The control units sit on an upright plate, and their leads need something to be tied to so they don't hang on the plugs. Two of these stand in front of the plate, one left and one right. Datum is the lower of two M4 threads in the plate; the other is 435 mm straight above.

Units on and beside that line fill the heights from 15 to 390 mm, and their plugs stand up to 100 mm off the plate. The lowest unit begins 10 mm to the outer side of the line. The bundle is up to 31 mm deep, weighs about 1 kg, and is held with ordinary cable ties on the side that faces the units. Leads must still be able to bend between plug and bundle. Bare metal is fine if it won't rust indoors. 80 a year.

A tie needs a narrow bar it can wrap round, standing clear of the plugs. I fold one strip of 3 mm galvanised sheet, 20 wide, into a long bridge with a foot at each end. Galvanised sheet needs no paint.

The bar's inner face stands 155 mm off the plate. Less 31 for the bundle and 100 for the deepest plug, that leaves 24 mm for the leads to turn. The lower leg runs from 12 to 15 mm above the datum, and the upper one at 420 to 423, clear above the units. The lower leg's top is level with the lowest unit's underside, and its edge with that unit's side, so the two pass corner to corner with no gap to spare: push the rail away from the unit in its holes before tightening the screws. Each foot has one 4.5 mm hole, 435 apart.

Half the bundle's 10 N on a 155 mm leg gives 0.78 N m, and 0.78 N m / 30 mm³ = 26 MPa, so there is margin for shaking. Four bends with one inside radius make it a quick job on the press.

The part in OpenSCAD (millimetres):

```openscad
// Harness rail. x runs out from the plate's face, z up; the brief's datum, the lower thread, is at z = 240.

$fn = 96;
eps = 0.01;

CLEAR_4 = 4.5;  // clearance hole for an M4 screw
TUBE = 30;
MEMBER_X = 575;
PANEL_X = MEMBER_X - TUBE / 2;
HARNESS_X = 715;
HARNESS_Z = [255, 660];
HARNESS_W = 20;
HARNESS_T = 3;
HARNESS_FOOT = 21;
HARNESS_SCREW_Z = [HARNESS_Z[0] - HARNESS_FOOT + 6, HARNESS_Z[1] + HARNESS_FOOT - 6];

function unit(v) = v / norm(v);

// The arc of radius r that rounds the square corner b between a and c.
function arc(a, b, c, r) =
    let (u = unit(a - b), v = unit(c - b), steps = $fn / 4)
    [for (i = [0:steps]) let (w = 90 * i / steps)
        b + r * (u + v - v * cos(w) - u * sin(w))];

// A line with its square corners rounded; radii has one number per point, 0 for a sharp one.
function rounded(line, radii) =
    [for (i = [0:len(line) - 1])
        each radii[i] == 0 ? [line[i]] : arc(line[i - 1], line[i], line[i + 1], radii[i])];

// Sheet of thickness t that lies to the left of the line, bent square at each corner to the inside radius r.
module bent(line, t, r) {
    last = len(line) - 1;
    ways = [for (i = [0:last - 1]) unit(line[i + 1] - line[i])];
    before = [for (i = [0:last]) ways[max(i - 1, 0)]];
    after = [for (i = [0:last]) ways[min(i, last - 1)]];
    turns = [for (i = [0:last]) cross(before[i], after[i])];
    other = [for (i = [0:last])
        let (s = before[i] + after[i])
        line[i] + [-s[1], s[0]] * t / (1 + before[i] * after[i])];

    near = rounded(line, [for (k = turns) abs(k) < 1e-9 ? 0 : k > 0 ? r + t : r]);
    far = rounded(other, [for (k = turns) abs(k) < 1e-9 ? 0 : k > 0 ? r : r + t]);
    polygon(concat(near, [for (i = [len(far) - 1:-1:0]) far[i]]));
}

// it stands in front of the units, and their leads are tied to it
module harness_rail() {
    low = HARNESS_Z[0];
    top = HARNESS_Z[1];
    t = HARNESS_T;
    reach = HARNESS_X - PANEL_X + t;

    difference() {
        rotate([90, 0, 0])
            linear_extrude(HARNESS_W, center = true)
                bent([
                    [t, low - HARNESS_FOOT],
                    [t, low - t],
                    [reach, low - t],
                    [reach, top + t],
                    [t, top + t],
                    [t, top + HARNESS_FOOT]
                ], t, t);

        for (z = HARNESS_SCREW_Z)
            translate([-eps, 0, z])
                rotate([0, 90, 0])
                    cylinder(d = CLEAR_4, h = t + 2 * eps);
    }
}

harness_rail();
```
